Needed: five belt pulleys a year, each of which turns the turret of an arm trainer and also limits its swing. Heights are from the lower face of the bearing's inner ring, up positive; angles are from the key.

- Shaft 40, key 6 x 6 x 18 centred at -10. The pulley is clamped between the inner ring at 0 (48 across its shoulder) and a shaft nut at -23.
- Belt HTD 5M, 9 wide, middle at -17.5. The pinion has 20 teeth and flanges; the ratio is 5:1.
- An encoder ring, 56 inside, 76 outside and 5 thick, sits from -10 to -5. Its read head covers radii from 38.5 to 51.5, down to -9.
- Two fixed rubber-sleeved posts, 18 across, stand on a radius of 59 at 90° and 270°, from -9 to -21. They must stop the swing at 47° each way.
- Torque: 11 N m from the belt, 70 N m at the stops.

One piece has to be pulley, stop and encoder seat. It is turned from 6061-T6.

A 5:1 ratio takes 100 teeth. The toothed disc is 11 wide, 2 more than the belt, and needs no flanges since the pinion has them. The blank is turned to 163 across, so that a 3.1 mm drill for each tooth gap stays in solid metal; milling the rim to 158 then opens the gaps.

Two curved windows, 22 wide, take the posts. Their centre lines run 45° each way, and the 4 mm of play round a sleeve adds 2°. At 70 N m each post takes about 70 / 0.059 / 2 = 590 N.

The hub steps from 76 to a 56 mm seat for the encoder ring, then to 47, which bears on the inner ring alone. The disc's top is at -12, 3 below the read head. At the stops the key presses on 2.5 x 12 mm of the keyway with 3.5 kN, or 117 MPa, which 6061-T6 bears.

The part in CadQuery (millimetres):

```python
"""Swing pulley."""

from math import acos, cos, degrees, radians, sin
import cadquery as cq

DECK_T = 6
TEETH = 100
PULLEY_R = 79
GROOVE_D, GROOVE_DEEP, TIP_R = 3.1, 2.1, 0.6  # ISO 13050 H5M
SWING_BELT_W = 9
BELT_GAP = 18
SWING_W = SWING_BELT_W + 2
WINDOW_R = 59
WINDOW_W = 22
WINDOW_HALF = 45
RING_SEAT = 56
RING_D = 76
SWING_KEY = (6, 6, 18, -10)
SWING_TEETH_Z = DECK_T - BELT_GAP - SWING_W
CHEEK_T = 8
EDGE = 0.5  # chamfers


def polar(r, angle, centre=(0, 0)):
    return centre[0] + r * cos(radians(angle)), centre[1] + r * sin(radians(angle))


def curved_slot(r, width, middle, half):
    start, end = middle - half, middle + half
    inner, outer = r - width / 2, r + width / 2
    return (
        cq.Workplane("XY", origin=(0, 0, SWING_TEETH_Z))
        .moveTo(*polar(outer, start))
        .threePointArc(polar(outer, middle), polar(outer, end))
        .threePointArc(polar(width / 2, end + 90, polar(r, end)), polar(inner, end))
        .threePointArc(polar(inner, middle), polar(inner, start))
        .threePointArc(polar(width / 2, start - 90, polar(r, start)), polar(outer, start))
        .close()
        .extrude(-SWING_TEETH_Z)
    )


SWING_RING_Z = -CHEEK_T - 2
PULLEY_BLANK_R = PULLEY_R + 2.5
SWING_PULLEY = [
    (20 + EDGE, SWING_TEETH_Z),
    (PULLEY_BLANK_R, SWING_TEETH_Z),
    (PULLEY_BLANK_R, SWING_TEETH_Z + SWING_W),
    (RING_D / 2, SWING_TEETH_Z + SWING_W),
    (RING_D / 2, SWING_RING_Z),
    (RING_SEAT / 2, SWING_RING_Z),
    (RING_SEAT / 2, -4 - EDGE),
    (RING_SEAT / 2 - EDGE, -4),
    (23.5, -4),
    (23.5, 0),
    (20 + EDGE, 0),
    (20, -EDGE),
    (20, SWING_TEETH_Z + EDGE),
]

GROOVE_AT, TIP_AT, TIP_SPAN = PULLEY_R - GROOVE_DEEP + GROOVE_D / 2, PULLEY_R - TIP_R, GROOVE_D / 2 + TIP_R  # where the arcs' centres lie
TIP_ANGLE = degrees(acos((GROOVE_AT ** 2 + TIP_AT ** 2 - TIP_SPAN ** 2) / (2 * GROOVE_AT * TIP_AT)))


def tooth_gap(k):
    """Land, flank, flank and land: where the arcs of the k-th gap meet."""
    middle = 360 * k / TEETH
    angles = [middle - TIP_ANGLE, middle + TIP_ANGLE]
    groove = polar(GROOVE_AT, middle)
    flanks = [
        tuple(g + (t - g) * GROOVE_D / 2 / TIP_SPAN for g, t in zip(groove, polar(TIP_AT, angle)))
        for angle in angles
    ]
    return polar(PULLEY_R, angles[0]), *flanks, polar(PULLEY_R, angles[1])


def toothed_plate(z, height):
    """Round-bottomed gaps that flare into rounded tips."""
    plate = cq.Workplane("XY", origin=(0, 0, z)).moveTo(*tooth_gap(0)[0])
    for k in range(TEETH):
        _, flank, far_flank, far_land = tooth_gap(k)
        plate = (
            plate.radiusArc(flank, -TIP_R)
            .threePointArc(polar(PULLEY_R - GROOVE_DEEP, 360 * k / TEETH), far_flank)
            .radiusArc(far_land, -TIP_R)
            .radiusArc(tooth_gap(k + 1)[0], -PULLEY_R)
        )
    return plate.close().extrude(height)


part = (
    cq.Workplane("XZ")
    .polyline(SWING_PULLEY)
    .close()
    .revolve(360, (0, 0, 0), (0, 1, 0))
    .intersect(toothed_plate(SWING_TEETH_Z, -SWING_TEETH_Z))
)

# the two windows for the buffers
for middle in (90, 270):
    part = part.cut(curved_slot(WINDOW_R, WINDOW_W, middle, WINDOW_HALF))

holes = (
    cq.Workplane("XY", origin=(0, 0, SWING_TEETH_Z))
    .pushPoints([(-WINDOW_R, 0), (WINDOW_R, 0)])
    .circle(WINDOW_W / 2)
    .extrude(SWING_W)
)
keyway = cq.Workplane("XY", origin=(0, 0, SWING_TEETH_Z)).box(
    22.8, SWING_KEY[0], -SWING_TEETH_Z, centered=(False, True, False)
)

result = part.cut(holes).cut(keyway)
```
